- Turning, pressurised body of a painting robot's shoulder; 300 a year.
- Datum: upright axis 1, heights from the floor, angles from straight ahead round to the left.
- Below: reducer output, 260 mm across, face at 365, M12 on a 232 mm circle, four each about 62°, 182° and 302°, 10° apart. A 320 mm air seal runs on its 290 mm case between 322 and 360, inside a fixed collar of 356 mm bore.
- Right: drive mount on axis 2 (240 forward, 680 high), face 305 from axis 1; spigot 260 mm, twelve M10 on a 318 mm circle. The arm swings beyond 307.
- Stop peg: 40 mm, 248 from axis 1 at 5°, seat at 408; takes 45 kN sideways at 329.
- Cable conduit on the right: 42 mm bore, 10 forward, 510 high.
- Inside: an upright motor 130 mm square, up to 651 high, and a 360 mm gear lid, both fitted from above. Axis 2's motor, 180 mm square and 232 mm across its corners, comes in from the right through the spigot's bore and ends 30 from axis 1.
- Drive peaks: 3.4 and 7.2 kN m.
- Foundry: a heavy place needs a feed two thirds as thick, or a chill.

The body is a closed room with seats on three sides, so I cast it in A356 round a single core and mill the seats. The core's largest print is the cover's opening. That opening slants 38°, high on the arm's side and low on the other, so motor and gears go in through it and a straight driver reaches the floor screws.

Walls are 16 mm. The cover's rim is 19 mm deep, and its thickest places, about 23 mm, can still be fed: 16 / 23 = 0.70. One thicker corner gets a chill. The reducer's floor, 27 mm, and the ring under the drive mount, up to 34 mm, are too heavy for a 16 mm feed: 16 / 27 = 0.59 and 16 / 34 = 0.47. Both get chills against their milled faces.

The reducer bolts to a 27 mm floor. Below it a 350 mm skirt holds the air seal and dips into the fixed collar with at least 3 mm of gap.

The peg is pressed into a boss 90 mm deep. A 16 mm rib on each side, along the line of the blow, spreads the 45 kN over the floor. The boss root is chilled too.

The model, in build123d:

```python
"""Shoulder housing."""

import math
from collections import namedtuple
from functools import cache
from itertools import accumulate
from build123d import *

AXIS2_FORWARD, AXIS2_HEIGHT = 240, 680
TO_X = Rot(0, 90, 0)
TO_Y = Rot(-90, 0, 0)
TO_RIGHT = Rot(90, 0, 0)
FLIP = Rot(180, 0, 0)
LEAD_IN, MOUTH = 0.5, 0.8  # on turned edges, and on the castings' bores
REDUCER_PLAY = 0.1
PITCH = {3: 0.5, 4: 0.7, 5: 0.8, 6: 1.0, 8: 1.25, 10: 1.5, 12: 1.75, 16: 2.0, 20: 2.5, 24: 3.0}
CORE = {3: 2.5, 4: 3.3, 5: 4.2, 6: 5.0, 8: 6.8, 10: 8.5, 12: 10.2, 16: 14.0, 20: 17.5, 24: 21.0}
CLEAR = {3: 3.4, 4: 4.5, 5: 5.5, 6: 6.6, 8: 9.0, 10: 11.0, 12: 13.5, 16: 17.5, 20: 22.0}
SINK = {3: 6.5, 4: 8.0, 5: 10.0, 6: 11.0, 8: 15.0, 10: 18.0, 12: 20.0}


def sin(degrees):
    return math.sin(math.radians(degrees))


def cos(degrees):
    return math.cos(math.radians(degrees))


def tan(degrees):
    return math.tan(math.radians(degrees))


def broken(profile, edge=LEAD_IN):
    """A profile of (diameter, z) as corners (radius, z), counter-clockwise, with a lead-in on each square outer edge. A third number is that corner's own chamfer."""
    points = [(p[0] / 2, p[1], p[2] if len(p) > 2 else None) for p in profile]
    if sum(a[0] * b[1] - b[0] * a[1] for a, b in zip(points, points[1:] + points[:1])) < 0:
        points.reverse()
    corners = []
    for before, (r, z, own), after in zip(points[-1:] + points[:-1], points, points[1:] + points[:1]):
        a, b = Vector(before[0] - r, before[1] - z), Vector(after[0] - r, after[1] - z)
        square = r > 0 and abs(a.dot(b)) < 1e-6 and b.cross(a).Z > 0 and min(a.length, b.length) > 2.5 * edge
        size = own if own is not None else edge * square
        corners += [(r + v.X * size, z + v.Y * size) for v in (a.normalized(), b.normalized())] if size else [(r, z)]
    return corners


def half_section(profile, edge=LEAD_IN):
    """The sketch that is revolved about z."""
    return Face(Wire.make_polygon([(r, 0, z) for r, z in broken(profile, edge)]))


def spun(profile, at=Location()):
    """A round body, to add or to cut with."""
    return at * Solid.revolve(half_section(profile, 0), 360, Axis.Z)


def rod(d, z0, z1, at=Location()):
    return at * Solid.make_cylinder(d / 2, abs(z1 - z0), Plane.XY.offset(min(z0, z1)))


def mouth(d, at):
    """The lead-in of a bore that starts at a place."""
    return spun([(0, 0), (d + 2 * MOUTH, 0), (d, -MOUTH), (0, -MOUTH)], at)


def block(x0, x1, y0, y1, z0, z1, at=Location()):
    return at * Solid.make_box(x1 - x0, y1 - y0, z1 - z0, Plane((x0, y0, z0)))


def above(plane, z0, z1=900):
    """All that lies between two levels over a plane."""
    return block(-900, 900, -900, 900, z0, z1, plane)


def circle_of(count, d, z=0, start=0, turn=Location()):
    """Places on a bolt circle."""
    return [Rot(0, 0, start + 360 * k / count) * Pos(d / 2, 0, z) * turn for k in range(count)]


def outline(ways, sides, radii, at=Location()):
    """A rounded polygon: each side faces one of the ways (degrees, rising) at its distance from the origin, and a radius follows it."""
    edges, ends = [], []
    for k, r in enumerate(radii):
        a, b = ways[k], ways[(k + 1) % len(ways)]
        p, q = sides[k] - r, sides[(k + 1) % len(ways)] - r
        centre = Vector(p * sin(b) - q * sin(a), q * cos(a) - p * cos(b)) / sin(b - a)
        ends.append([centre + Vector(cos(t), sin(t)) * r for t in (a, a + (b - a) % 360 / 2, b)])
    for arc, following in zip(ends, ends[1:] + ends[:1]):
        edges += [Edge.make_three_point_arc(*arc), Edge.make_line(arc[2], following[0])]
    return at * Wire(edges)


def blend(rows, s):
    """The row at s and its slopes, on curves that pass through the given rows and never overshoot them."""
    rates = [[(v - u) / (b[0] - a[0]) for u, v in zip(a, b)] for a, b in zip(rows, rows[1:])]
    slopes = [rates[0], *([2 * p * q / (p + q) if p * q > 0 else 0 for p, q in zip(a, b)] for a, b in zip(rates, rates[1:])), rates[-1]]
    k = min(max(sum(row[0] <= s for row in rows) - 1, 0), len(rows) - 2)
    h = rows[k + 1][0] - rows[k][0]
    t = (s - rows[k][0]) / h
    knots = list(zip(rows[k], rows[k + 1], slopes[k], slopes[k + 1]))[1:]
    values = [(1 + 2 * t) * (1 - t) ** 2 * a + t * (1 - t) ** 2 * h * p + t * t * (3 - 2 * t) * b + t * t * (t - 1) * h * q for a, b, p, q in knots]
    return values, [6 * t * (t - 1) * (a - b) / h + (1 - t) * (1 - 3 * t) * p + t * (3 * t - 2) * q for a, b, p, q in knots]


def flowing(ways, rows, radii, wall=0, start=(0, 0), end=(0, 0), at=Location(), count=22):
    """A smooth body along z through rows (z, distance of each side), less a wall. start, end: (how far that end is set back, its edge radius)."""
    z0, z1 = rows[0][0] + start[0], rows[-1][0] - end[0]
    arcs = [start[1] * math.radians(80), z1 - z0 - start[1] - end[1], end[1] * math.radians(80)]
    marks, wires = list(accumulate(arcs)), []
    for k in range(count + 1):
        s = marks[2] * k / count
        if s < marks[0]:
            turn = (marks[0] - s) / start[1]
            z, tuck = z0 + start[1] * (1 - math.sin(turn) / sin(80)), start[1] * (1 - math.cos(turn))
        elif s > marks[1] + 1e-6:
            turn = (s - marks[1]) / end[1]
            z, tuck = z1 - end[1] * (1 - math.sin(turn) / sin(80)), end[1] * (1 - math.cos(turn))
        else:
            z, tuck = z0 + start[1] + s - marks[0], 0
        sides, slopes = blend(rows, z)
        sides = [h - wall * math.hypot(1, m) - tuck for h, m in zip(sides, slopes)]
        wires.append(outline(ways, sides, [max(r - wall - tuck, 4) for r in radii], at * Pos(0, 0, z)))
    return Solid.make_loft(wires)


def cut_across(body, plane=Location()):
    """The face in which a plane meets a body."""
    return (body & (plane * Face.make_rect(2000, 2000))).faces()[0]


def inside(face, fractions, inset):
    """Places a little inside a flat face's outline, at fractions of its length from the point furthest along x."""
    rim, middle = face.outer_wire(), face.center()
    points = [rim.position_at(k / 400) for k in range(400)]
    if sum((a - middle).cross(b - middle).Z for a, b in zip(points, points[1:])) < 0:
        points.reverse()
    first = max(range(400), key=lambda k: points[k].X)
    places = []
    for k in (first + round(400 * f) for f in fractions):
        way = (points[(k + 1) % 400] - points[(k - 1) % 400]).normalized()
        places.append(Pos(round(points[k % 400].X - way.Y * inset), round(points[k % 400].Y + way.X * inset), 0))
    return places


Bore = namedtuple("Bore", "at d depth tap thread pitch sink through reamed", defaults=(0, 0, 0, None, False, False))


def tapped(places, m, thread, through=False, pitch=None):
    core, pitch = m - pitch if pitch else CORE[m], pitch or PITCH[m]
    return [Bore(at, core, thread if through else thread + 2.5 * pitch, m, thread, pitch, None, through) for at in places]


def clearance(places, m, depth, sink=0, wide=0):
    return [Bore(at, CLEAR[m], depth, sink=(wide or SINK[m], sink) if sink else None, through=True) for at in places]


Dowel = namedtuple("Dowel", "d length sunk")
MOUNT_DOWEL = Dowel(8, 20, 12)


def dowel_seat(dowel, at):
    return [Bore(at, dowel.d, dowel.sunk, reamed=True)]


def gauge_hole(at, d=6):
    """One of two holes across a joint, which take the pins of the mastering gauge when the axis stands at its zero."""
    return [Bore(at * Pos(0, 0, 1), d, d + 1, reamed=True)]


def cutters(holes):
    tools = []
    for h in holes:
        first = [h.sink] if h.sink else [(h.tap, h.thread)] if h.tap and not h.through else []
        d = h.tap if h.tap and h.through else h.d
        steps = [(0, 0.01), ((first or [(d, 0)])[0][0], 0.01), *(p for wide, deep in first for p in ((wide, -deep), (d, -deep)))]
        tools.append(spun([*steps, (d, -h.depth), (0, -h.depth - (0 if h.through else 0.3 * d))], h.at))
    return tools


def moved(at, places, then=Location()):
    return [at * p * then for p in places]


def radial(count, d, z, start):
    """Places round a cylinder, their z pointing outward."""
    return circle_of(count, d, z, start, TO_X)


Key = namedtuple("Key", "w h length depth")
KEY_10 = Key(10, 8, 36, 5)
Gear = namedtuple("Gear", "module teeth z0 z1")
Motor = namedtuple("Motor", "square corners flange pilot circle screw body length shaft reach nose key tap rotor")
MOTOR2 = Motor(180, 232, 18, 114.3, 200, 12, 190, 235, 35, 50, 46, KEY_10, 8, (100, 90))
Reducer = namedtuple("Reducer", "carrier height recess floor bore crank sun pins spigot flange front back end case_circle case_screw case_count circle screw")
REDUCER1 = Reducer(260, 110, 204, 26, 56, Gear(1.5, 36, -21, -7), Gear(1.5, 60, -22, -6), 52, 290, 346, 43, 70, 102, 320, 12, 12, 232, 12)
REDUCER2 = Reducer(228, 115, 164, 33, 30, Gear(1.25, 51, -30, -18), Gear(1.25, 18, -32, -17.5), 52, 250, 295, 25, 60, 105, 274, 10, 16, 200, 12)
BOLT_GROUPS, BOLT_STEP = 62, 10  # reducer 1 has its carrier's bolts in three groups between the cranks, all under the shoulder's opening


def carrier_bolts(reducer, z=0):
    if reducer is REDUCER1:
        return [at for k in range(4) for at in circle_of(3, reducer.circle, z, BOLT_GROUPS + (k - 1.5) * BOLT_STEP)]
    return circle_of(12, reducer.circle, z)


CONDUIT_BORE = 42
CONDUIT_FLANGE = 80
CONDUIT_SCREWS = circle_of(4, 70, 0, 45)
PEG_RADIUS = 248
PEG_ANGLE = 5
PEG_SEAT = 408
PEG_BORE = 40
PEG_DEPTH = 90
PEG_BOSS = 54
PEG_PAD = 78
PEG_RIB = 16
PEG_RIB_REACH = 145
PEG_PLACE = Rot(0, 0, PEG_ANGLE) * Pos(PEG_RADIUS, 0, PEG_SEAT)
CARRIER1 = 365
GAUGE1 = 180  # the gauge's holes of axis 1 are at the back
FLOOR = 27
FLOOR_BORE = 208
CUP_SEAT = 286
Joint = namedtuple("Joint", "reducer motor outside skirt face spigot top seal circle screw hub_face hub web hub_bore hub_end cover_screws port cap washer first outlet gauge earths arm")
JOINT2 = Joint(REDUCER2, MOTOR2, 344, 20, 20, 260, 60, (250, 280, 15), 318, 10, 22, 318, 83, 294, 157, 8, 14, 6, None, 10, 229, 205, (188, 202), 270)
CARRIER2 = -325
AXIS2 = Pos(AXIS2_FORWARD, CARRIER2, AXIS2_HEIGHT) * TO_Y


def mount_bolts(j, z, turn=FLIP):
    return circle_of(12, j.circle, z, j.first, turn)


def mount_pin(j):
    """On the housing's face, and pointing out of it"""
    return circle_of(1, j.circle, j.face, j.first + 165, FLIP)[0]


SHOULDER_WAYS, SHOULDER_RADII = (0, 90, 115, 180, 270), (152, 100, 90, 58, 125)
SHOULDER_ROWS = [  # to the right; then front, top, sloping back, rear, bottom
    (-266, 388, 826, 672, 42, -428),
    (-180, 404, 836, 690, 148, -424),
    (-90, 411, 842, 706, 214, -421),
    (0, 416, 846, 714, 234, -418),
    (90, 412, 843, 708, 214, -422),
    (180, 407, 840, 697, 152, -432),
    (262, 398, 836, 684, 78, -458),
]
SHOULDER_WALL = 16
SHOULDER_EDGE = 58
SHOULDER_OPENING = 32
RIM = 19
SHOULDER_SEAM = Pos(0, 0, 662) * Rot(-38, 0, 0)
SKIRT, SKIRT_D, NECK, SEAL1 = 338, 350, 378, (290, 320, 15)
NECK_OUTSIDE = [(0, SKIRT), (SKIRT_D, SKIRT), (SKIRT_D, NECK), (382, NECK + 2), (386, 394), (410, 418), (418, 446), (416, 478), (0, 478)]
NECK_ROOM = [(0, CARRIER1 + FLOOR), (CUP_SEAT + 2, CARRIER1 + FLOOR), (CUP_SEAT + 10, CARRIER1 + FLOOR - 4), (336, CARRIER1 + FLOOR - 4), (354, 402), (378, 426), (384, 446), (382, 470), (0, 470)]
NECK_BORES = [(0, SKIRT), (SEAL1[1], SKIRT), (SEAL1[1], SKIRT + SEAL1[2] + 1), (SEAL1[0] + 8, SKIRT + SEAL1[2] + 1), (SEAL1[0] + 8, CARRIER1 - 3), (REDUCER1.carrier + REDUCER_PLAY, CARRIER1 - 3), (REDUCER1.carrier + REDUCER_PLAY, CARRIER1),
              (FLOOR_BORE, CARRIER1), (FLOOR_BORE, CARRIER1 + FLOOR + 1), (0, CARRIER1 + FLOOR + 1)]
FACE2 = AXIS2 * Pos(0, 0, JOINT2.face) * FLIP  # its x forward, y up and z to the right
CONDUIT2 = Pos(10, -268, 510) * TO_RIGHT


def shoulder_skin(wall=0, at=Location()):
    return flowing(SHOULDER_WAYS, SHOULDER_ROWS, SHOULDER_RADII, wall, (wall, SHOULDER_EDGE - wall), (wall, max(34 - wall, 16)), at * TO_RIGHT, 30)


@cache
def shoulder_seam(wall=0):
    return cut_across(shoulder_skin(wall, SHOULDER_SEAM.inverse()))


@cache
def shoulder_cover_screws():
    return inside(shoulder_seam(), [(k + 0.5) / 14 for k in range(14)], 10)


def boss(d, depth, at, draft=3):
    """A round pad whose face is the place's z = 0."""
    return spun([(0, 0), (d, 0), (d + 2 * depth * tan(draft), -depth), (0, -depth)], at)


@cache
def shoulder_body():
    with BuildPart() as body:
        add(shoulder_skin())
        add([spun(NECK_OUTSIDE), boss(JOINT2.outside, 58, FACE2, 1.5), boss(CONDUIT_FLANGE + 6, 36, CONDUIT2), boss(PEG_BOSS, 34, PEG_PLACE * FLIP)])
    return body.part


def peg_ribs():
    corners = [(-PEG_RIB_REACH, 0), (PEG_RIB_REACH, 0), (PEG_RIB_REACH, 24), (PEG_PAD / 3, PEG_DEPTH - 4), (-PEG_PAD / 3, PEG_DEPTH - 4), (-PEG_RIB_REACH, 24)]
    return Pos(PEG_PLACE.position) * Solid.extrude(Face(Wire.make_polygon([(-PEG_RIB / 2, y, z) for y, z in corners])), (PEG_RIB, 0, 0))


@cache
def shoulder_room():
    with BuildPart() as room:
        add(shoulder_skin(SHOULDER_WALL) & above(SHOULDER_SEAM, -900, -RIM))
        add(shoulder_skin(SHOULDER_OPENING) & above(SHOULDER_SEAM, -RIM - 10, 0))
        add([spun(NECK_ROOM), rod(JOINT2.spigot + 24, -28, -75, FACE2)])
        add([boss(PEG_PAD, PEG_DEPTH, PEG_PLACE * Pos(0, 0, PEG_DEPTH), 5), peg_ribs()], mode=Mode.SUBTRACT)
    return room.part


def shoulder_holes():
    return (clearance(carrier_bolts(REDUCER1, CARRIER1 + FLOOR), 12, FLOOR) + tapped(moved(AXIS2, mount_bolts(JOINT2, JOINT2.face)), JOINT2.screw, 20)
            + tapped(moved(CONDUIT2, CONDUIT_SCREWS), 4, 9) + tapped(moved(SHOULDER_SEAM, shoulder_cover_screws()), 6, 12)
            + dowel_seat(MOUNT_DOWEL, AXIS2 * mount_pin(JOINT2)) + gauge_hole(radial(1, NECK_OUTSIDE[4][0], NECK + 9, GAUGE1)[0]))


@cache
def make_shoulder_housing():
    with BuildPart() as housing:
        add(shoulder_body())
        add(above(SHOULDER_SEAM, 0), mode=Mode.SUBTRACT)
        add(shoulder_room(), mode=Mode.SUBTRACT)
        add([spun(NECK_BORES), rod(JOINT2.spigot, 0, -40, FACE2), rod(CONDUIT_BORE, 0, -50, CONDUIT2), rod(PEG_BORE, 0, PEG_DEPTH, PEG_PLACE)], mode=Mode.SUBTRACT)
        add([mouth(SEAL1[1], Pos(0, 0, SKIRT) * FLIP), mouth(JOINT2.spigot, FACE2), mouth(PEG_BORE, PEG_PLACE * FLIP), *cutters(shoulder_holes())], mode=Mode.SUBTRACT)
    return housing.part


result = make_shoulder_housing()
```
